The front end of a drone's muffler has to be closed for good.

- The muffler is a 6061 aluminium tube, 44 mm outside and 41.6 mm inside, cut square.
- Exhaust gas stands at 0.1 bar above the air outside. The metal reaches 200 °C, and the engine shakes it.
- A nylon fairing stands 6.5 mm ahead of the tube's end. At least 4 mm of air must remain.
- Outside there is rain and salt spray.
- The joint must be gas-tight, and the tube is never opened again.
- Number a year: 50.

Since the tube is never opened, I weld the cap on, and so make it of the tube's own alloy, 6061-T6. It is turned from bar in one chucking and parted off.

A 1.5 mm flange matches the tube's 44 mm outside, which leaves a plain seam to weld round and 5 mm of air to the fairing. Behind it, a spigot 41.4 mm across and 1 mm long centres the cap in the tube with 0.1 mm of play a side.

The gas pushes with only 14 N. Even at 1.5 mm thickness the bending stress is 0.75 x 0.01 x 20.8² / 1.5² = 1.4 MPa, so welding heat and 200 °C may soften the alloy without harm.

The part in CadQuery (millimetres):

```python
"""Muffler cap."""

import cadquery as cq

WELD_GAP = 0.1
CAN_D = 44
CAN_WALL = 1.2
CAP_T = 1.5
CAP_SPIGOT = 1

CAP_PLUG = CAN_D - 2 * CAN_WALL - 2 * WELD_GAP

result = (
    cq.Workplane("XY")
    .circle(CAN_D / 2)
    .extrude(CAP_T)
    .union(cq.Workplane("XY").circle(CAP_PLUG / 2).extrude(-CAP_SPIGOT))
)
```
